A service hole in the front of the robot's wrist needs a lid that also carries a short post. The datum is the floor of the round recess about the hole.

- Recess: 31.6 mm across. The hole in its middle is 10 mm, through a wall 5 mm thick. Nothing may stand out behind the wall, where a motor and its wires lie.
- Two M3 threads lie in the recess's floor on a 22 mm circle, opposite each other.
- The post is 11 mm across and 8 long, held from the front by an M5 × 16 screw along the hole's axis.

Light handling loads only. The place is open to view, touch and a little oil. Make it for 1,500 robots a year.

The M5 screw has 16 − 8 = 8 mm left below the post, and the lid should give it thread all that way without a thick plate. So the disc is 3 mm thick with a 5 mm spigot behind it, tapped M5 right through. The spigot is 9.8 mm across, which locates it in the 10 mm hole, and it ends flush with the inside of the wall.

The disc is 31 mm across, 0.3 mm clear of the recess all round. Two 3.4 mm holes on the 22 mm circle take the M3 screws.

I choose C360 brass, turned from bar and then drilled and tapped in a jig. It cuts cleanly, takes a good thread and needs no coating in this open place.

The model, in FreeCAD:

```python
"""Wrist disc."""

import FreeCAD as App
import Part
from FreeCAD import Vector

LEAD_IN = 0.5
CLEARANCE = {3: 3.4, 4: 4.5, 5: 5.5, 8: 9}
DISC_D = 31
DISC_THICK = 3
DISC_SCREWS = 22
DISC_SPIGOT = (10, 5)

disc_r = DISC_D / 2
spigot_r = (DISC_SPIGOT[0] - 0.2) / 2
bottom = -DISC_SPIGOT[1]

# A half section (r, z), each edge that stands out chamfered
profile = [
    (0, bottom),
    (spigot_r - LEAD_IN, bottom),
    (spigot_r, bottom + LEAD_IN),
    (spigot_r, 0),
    (disc_r - LEAD_IN, 0),
    (disc_r, LEAD_IN),
    (disc_r, DISC_THICK - LEAD_IN),
    (disc_r - LEAD_IN, DISC_THICK),
    (0, DISC_THICK),
]
points = [Vector(r, 0, z) for r, z in profile]
section = Part.Face(Part.makePolygon(points + points[:1]))
blank = section.revolve(Vector(0, 0, 0), Vector(0, 0, 1), 360)

# stud screw
holes = [Part.makeCylinder(5 / 2, DISC_THICK + DISC_SPIGOT[1] + 2, Vector(0, 0, bottom - 1))]

# disc screws
for x in (DISC_SCREWS / 2, -DISC_SCREWS / 2):
    holes.append(Part.makeCylinder(CLEARANCE[3] / 2, DISC_THICK + 2, Vector(x, 0, -1)))

result = blank.cut(holes).removeSplitter()
Part.show(result)
```
